On the underside of a drone's fuel cell stack, at the left as seen from the front, a copper tab 0.6 mm thick and 16 mm wide hangs 21 mm below the end plate and carries 96 A at up to 80 V; this part keeps fingers off it and keeps tugs on its lead from reaching it. Take the end plate's lower outer edge as datum, at the place where a tapped M4 hole lies 16 mm above it in the outer face: the lead, 7 mm thick, runs forward 22.6 mm inboard and 13 mm below, from a cable lug bolted to the tab 17.5 mm inboard and 15 mm further back, whose barrel ends 24 mm in front of that bolt. The part goes on from below after the lug is bolted, sees vibration and some rain, and is needed 100 times a year.

At 100 a year a small box with a clip and a bent arm is a piece for nylon powder printing, and PA12 insulates.

The box is 20 × 42 × 22.5 mm with 2 mm walls, open at the top. Fitted, its rim stands 2.5 mm below the stack, too little for a finger. Inside there is room for the tab, the lug and its bolt. A 5 mm hole in the floor, under the lug's barrel, drains the rain that runs down the tab; on a closed floor it could stand about 12 mm deep, over the live bolt.

The front wall is 5 mm thick because it grips the lead. Its hole is 6.8 mm for a 7 mm lead, and a 5.6 mm slot above it lets the lead snap in as the cover is pushed up. That grip alone isn't sure: the hole is only 0.2 mm tighter than the lead, and powder printing strays by about 0.3 mm. So a tongue 10 mm long and 8 mm wide runs forward from the wall under the lead, with a notch in each side for a 3.6 mm cable tie round both, which is drawn tight once the cover is screwed on. A tug then ends in the cover and not in the thin copper. The tongue is 4 mm thick: a downward tug of 50 N at its tip is 0.5 N m, or 23 MPa at its root, where 3 mm would see 42 MPa.

An arm 12 mm wide runs from the box under the end plate, with 0.3 mm to spare, and turns up its outer face as a 5 mm flange. One M4 screw, 12 mm long, holds it there, with 7 mm in the end plate. A downward tug of 50 N on the lead, 25.1 mm from the flange's middle, is 1.26 N m, or 25 MPa, and printed PA12 breaks at about 48 MPa. A 3 mm flange would see 67 MPa, and break.

The part in build123d (millimetres):

```python
"""Left terminal cover, placed as in the aircraft: z is up, the nose lies toward -y, and outboard is -x.

The brief's datum, on the end plate's lower outer edge, is at x = -114.11, y = 35, z = -62.
"""

from functools import cache
from build123d import *

CLEAR = {3: 3.4, 4: 4.5, 5: 5.5, 6: 6.6}  # clearance holes
STACK_Y = 85
STACK_Z = 38
CELLS = 80
CELL_PITCH = 2.4
CELL_HEIGHT = 200
COLLECTOR = 0.61
INSULATOR = 1.5
END_PLATE = 16
END_X = CELLS * CELL_PITCH / 2 + COLLECTOR + INSULATOR
STACK_HALF = END_X + END_PLATE
ROD_ROWS = (-84, -28, 28, 84)
END_SCREW_X = 50
TAB_HOLE_Y = -113
TERMINAL_BOX, TERMINAL_WALL, TERMINAL_GRIP = ((83, 20, -87), (103, 62, -64.5)), 2, (5, 6.8)  # opposite corners
X = Vector(1, 0, 0)


def facing(at, direction):
    """A place whose z looks along direction."""
    return Plane(at, z_dir=direction).location


def mirrored(piece, plane=Plane.YZ):
    with BuildPart() as p:
        add(mirror(piece, plane, mode=Mode.PRIVATE))
    return p.part


TERMINAL_SCREW = (STACK_Y - END_SCREW_X, STACK_Z + ROD_ROWS[0])
TERMINAL_FLANGE, LUG_BARREL = 5, 4.5
TERMINAL_LEAD, TERMINAL_TONGUE, TERMINAL_TIE = 7, (8, 10, 4), (1, 4)  # the tongue under the lead, and its notches for a 3.6 mm cable tie
TERMINAL_DRAIN = (5, 33)  # diameter, and y under the lug's barrel


@cache
def make_right_terminal_cover():
    """Hides the lug, and holds the lead by a cable tie, so that the collector's tab bears no pull."""
    (x0, y0, z0), (x1, y1, z1) = TERMINAL_BOX
    (wall, bore), (y, z), corner = TERMINAL_GRIP, TERMINAL_SCREW, (Align.MIN,) * 3
    under, outside = STACK_Z - CELL_HEIGHT / 2 - 0.3, STACK_HALF + TERMINAL_FLANGE
    lead = (CELLS * CELL_PITCH / 2 - LUG_BARREL, STACK_Z + TAB_HOLE_Y)  # x and z of its axis
    (wide, long, thick), (deep, tie), (drain, drain_y) = TERMINAL_TONGUE, TERMINAL_TIE, TERMINAL_DRAIN
    with BuildPart() as p:
        with Locations((x0, y0, z0)):
            Box(x1 - x0, y1 - y0, z1 - z0, align=corner)
        with BuildSketch(Plane.XZ.offset(-y)):
            Polygon((x1 - 1, under - 12), (outside, under - 3), (outside, z + 7), (STACK_HALF, z + 7), (STACK_HALF, under), (x1 - 1, under), align=None)
        extrude(amount=6, both=True)
        with Locations((x0 + TERMINAL_WALL, y0 + wall, z0 + TERMINAL_WALL)):
            Box(x1 - x0 - 2 * TERMINAL_WALL, y1 - y0 - wall - TERMINAL_WALL, z1 - z0, align=corner, mode=Mode.SUBTRACT)
        with BuildSketch(Plane.XZ.offset(-y0)):
            with Locations(lead):
                Circle(bore / 2)
                Rectangle(bore - 1.2, z1 - z0, align=(Align.CENTER, Align.MIN))
        extrude(amount=-wall, mode=Mode.SUBTRACT)
        with BuildSketch(Plane.XY.offset(lead[1] - TERMINAL_LEAD / 2)):  # tongue under the lead
            with Locations((lead[0], y0 - long / 2)):
                Rectangle(wide, long)
                with GridLocations(wide, 0, 2, 1):
                    Rectangle(2 * deep, tie, mode=Mode.SUBTRACT)
        extrude(amount=-thick)
        with Locations((lead[0], drain_y, z0 + TERMINAL_WALL)):  # lets the rain out
            Hole(drain / 2, TERMINAL_WALL)
        with Locations(facing((outside, y, z), X)):
            Hole(CLEAR[4] / 2, TERMINAL_FLANGE)
    return p.part


@cache
def make_left_terminal_cover():
    return mirrored(make_right_terminal_cover())


result = make_left_terminal_cover()
```
